- Sheet for the 60 mm rotor core of a six-pole servo motor, 22 N m peak.
- Datum: the shaft's axis.
- Shaft seat 32.05, with one straight key: 4 wide, 45 long, standing 1.5 out of the shaft.
- The core is three packs of 40 sheets. Each pack has to stand 6.67° further round than the last, to even out the torque; one sheet should serve all three.
- Each pack carries six magnets: 50° of arc, inner radius 32.55, 3 thick, glued on. They need locating round the core.
- Little flux runs under the middle of each pole.
- The rotor should be light, for quick reversals.
- 120 a motor, 360,000 a year.

One straight key and three pack angles would normally mean three sheets. Instead the bore has three notches, 126.67° apart: two poles (120°) plus the 6.67° step. Each pack takes the key in another notch, and the magnets still fall north on north.

Bore, holes and outline are stamped in one stroke of a compound die from 0.5 mm M400-50A, so they run true to each other. The 32 bore presses 0.05 tight on the shaft. If the key had to carry all 22 N m, its flank would see about 1,375 N on 41 x 1.2 mm, or 28 MPa on average.

The outside is 65 across. Six ribs, 5.5 wide and 1 high, stand between the magnets and hold each to about 0.1.

Six 8 mm holes lie under the poles' middles and take 0.14 kg out of the core.

CAD program (build123d, mm):

```python
"""Rotor lamination."""

import math
from build123d import *

SLOTS, POLES = 18, 6
SLOT_PITCH = 360 / SLOTS
SHEET_T = 0.5
STATOR_ID = 73
AIR_GAP = 0.75
BAND_T = 0.25
MAGNET_T = 3
MAGNET_ROWS = 3
BAND_D = STATOR_ID - 2 * AIR_GAP
MAGNET_D = BAND_D - 2 * BAND_T
CORE_D = MAGNET_D - 2 * MAGNET_T
CORE_BORE = 32
CORE_HOLE, CORE_HOLE_CIRCLE = 8, 48
NIB_W, NIB_H, NIB_CORNER = 5.5, 1, 0.3  # ribs between the magnets hold each to 0.1
ROW_TURN = 360 / MAGNET_ROWS + SLOT_PITCH / MAGNET_ROWS  # from pack to pack: two poles and the skew; each pack takes the key in another notch
CORE_NOTCH_W = 4.1
CORE_NOTCH_R = 17.8


def polar(radius, angle):
    return radius * math.cos(math.radians(angle)), radius * math.sin(math.radians(angle))


def circle_of(diameter, first, count=4):
    return [polar(diameter / 2, first + k * 360 / count) for k in range(count)]


def rotor_blank():
    with BuildSketch() as blank:
        Circle(CORE_D / 2)
        with PolarLocations(CORE_D / 2 + NIB_H, POLES, 180 / POLES):
            RectangleRounded(3 * NIB_H, NIB_W, NIB_CORNER, align=(Align.MAX, Align.CENTER))
    return blank.sketch


def rotor_bore():
    with BuildSketch() as bore:
        Circle(CORE_BORE / 2)
        with PolarLocations(CORE_NOTCH_R, MAGNET_ROWS, 90 - ROW_TURN, MAGNET_ROWS * ROW_TURN):
            RectangleRounded(CORE_NOTCH_W, CORE_NOTCH_W, 0.25, align=(Align.MAX, Align.CENTER))
    return bore.sketch


with BuildPart() as sheet:
    with BuildSketch():
        add(rotor_blank())
        add(rotor_bore(), mode=Mode.SUBTRACT)
        with Locations(*circle_of(CORE_HOLE_CIRCLE, 0, POLES)):  # under the poles' middles, where little flux runs
            Circle(CORE_HOLE / 2, mode=Mode.SUBTRACT)
    extrude(amount=SHEET_T)

result = sheet.part
```
